- Endless track for one side of a pool cleaner: it drives, grips wet tile and turns the rear wheel.
- Axles 357.3 mm apart, fixed, with no adjuster. Z runs outward from the side frame's inner face.
- Wheel rims: radius 71.5 with 55 grooves, and 42.5 with 33. Rims span Z 10 to 48.
- Grooves are 3.7 mm deep, 3.8 mm wide at the bottom and 5 mm at the rim. They form two rows, staggered by half a pitch, with a plain ring between them at Z 34 to 36.4.
- The body leaves 6 mm free outside the rims.
- Fixed parts inside the loop: the side frame's rim, up to Z 8.5 and about 2 mm under the band, and the side cover, from Z 50 and 1.2 mm under the band. The wheels' end play lets them shift up to 0.5 mm toward the frame.
- Drive: 5.5 N m at most on the large wheel.
- Chlorinated water, sun and grit; 40,000 a year.

With no adjuster, the track has to supply its own tension. TPU stretches and resists wear, so I mould the loop endless and 3 mm short between its axles. On the wheels it is about 0.6 % longer and pulls with roughly 20 N in each run.

The band is 44 mm wide and 3.5 mm thick. At peak drive it carries 5.5 / 0.073 = 75 N plus the 20 N, over 154 mm²: 0.6 MPa.

Inside stand 130 teeth in each row, 3.2 mm high, so they don't touch the groove bottoms. The rows are staggered like the grooves. The lane between them is 3.6 mm wide and leaves the wheels' ring 0.6 mm on each side, which keeps the track from walking off. With the wheels' end play the teeth can still shift 0.6 + 0.5 = 1.1 mm toward the frame's rim. Flush with the band's edge at Z 9, the inner row would stand only 0.5 mm from that rim and rub, so I start it at Z 10, level with the wheel rims. That leaves 1.5 mm, and 0.4 mm at full shift.

Outside, 44 cross ribs bring the height to 5.35 mm, inside the 6 mm allowed. The mould parts in the lane, where short studs end the outer teeth.

The model, in CadQuery:

```python
"""Track. Drawn as moulded, before it is stretched over the wheels."""

import math
import cadquery as cq

FIN_BEND = 1.2  # the front axle lies so much higher, to suit the soft fins of a brush beside the track
FRONT_AXLE, REAR_AXLE = (180, 77 + FIN_BEND), (-176, 48)
WHEELBASE = math.dist(FRONT_AXLE, REAR_AXLE)
FRONT_R, REAR_R = 71.5, 42.5  # under the track
TRACK = (9, 53)
TRACK_BAND, TRACK_RIB, TRACK_TOOTH = 3.5, 2, 3.2
TRACK_RIBS, TRACK_TEETH = 44, 130
TRACK_STRETCH = 3  # a track is moulded so much shorter between its axles: on the wheels it pulls with 20 N in each run
TRACK_BASE = WHEELBASE - TRACK_STRETCH
GUIDE, GUIDE_PLAY = (34, 36.4), 0.6  # a ring round each wheel runs between the track's two staggered rows of teeth
WHEEL = (10, 48)


def polar(radius, degrees):
    return radius * math.cos(math.radians(degrees)), radius * math.sin(math.radians(degrees))


def prism(points, z0, z1):
    """A straight prism on a closed polygon, from z0 to z1."""
    return cq.Workplane("XY", origin=(0, 0, z0)).polyline(points).close().extrude(z1 - z0)


def teardrop(grow, z0, z1, front=FRONT_R, rear=REAR_R, base=WHEELBASE):
    """A solid round both wheels, about the front axle, with the line of the axles along -X."""
    a, b, angle = front + grow, rear + grow, 90 + math.degrees(math.asin((front - rear) / base))
    head = [polar(a, t) for t in (-angle, 0, angle)]
    tail = [(x - base, y) for x, y in (polar(b, t) for t in (angle, 180, -angle))]
    return (
        cq.Workplane("XY", origin=(0, 0, z0))
        .moveTo(*head[0])
        .threePointArc(head[1], head[2])
        .lineTo(*tail[0])
        .threePointArc(tail[1], tail[2])
        .close()
        .extrude(z1 - z0)
    )


def on_track(share):
    """The place on the track's inner face at that share of its length; X points outward."""
    angle, cord = math.pi / 2 + math.asin((FRONT_R - REAR_R) / TRACK_BASE), 1.5
    head, run, tail = (FRONT_R + cord) * angle, TRACK_BASE * math.sin(angle), (REAR_R + cord) * (math.pi - angle)
    way, s = (1 if share <= 0.5 else -1), min(share, 1 - share) * 2 * (head + run + tail)
    if s <= head + run:
        centre, turn = (0, 0, 0), math.degrees(min(s, head) / (FRONT_R + cord))
        spot = (FRONT_R, way * max(s - head, 0), 0)
    else:
        centre, turn = (-TRACK_BASE, 0, 0), math.degrees(angle + (s - head - run) / (REAR_R + cord))
        spot = (REAR_R, 0, 0)
    return cq.Location(centre, (0, 0, 1), way * turn) * cq.Location(spot)


def track_teeth(row, z0, z1):
    """One row of the track's teeth; the outer row stands in the gaps of the inner."""
    tooth = prism([(0.5, -2), (0.5, 2), (-TRACK_TOOTH, 1.2), (-TRACK_TOOTH, -1.2)], z0, z1).val()
    return [tooth.moved(on_track((k + row / 2) / TRACK_TEETH)) for k in range(TRACK_TEETH)]


tip = TRACK_BAND + TRACK_RIB - 0.15
band = teardrop(TRACK_BAND, *TRACK, base=TRACK_BASE).cut(teardrop(0, *TRACK, base=TRACK_BASE))

rib = prism([(TRACK_BAND - 0.5, -3.4), (tip, -1.6), (tip, 1.6), (TRACK_BAND - 0.5, 3.4)], *TRACK).val()
ribs = [rib.moved(on_track(k / TRACK_RIBS)) for k in range(TRACK_RIBS)]

# The inner row starts level with the wheels' rims, not at the band's edge, so that it clears the side frame
teeth = track_teeth(0, WHEEL[0], GUIDE[0] - GUIDE_PLAY) + track_teeth(1, GUIDE[1] + GUIDE_PLAY, WHEEL[1])

result = band.union(cq.Workplane("XY").newObject(ribs + teeth))
```
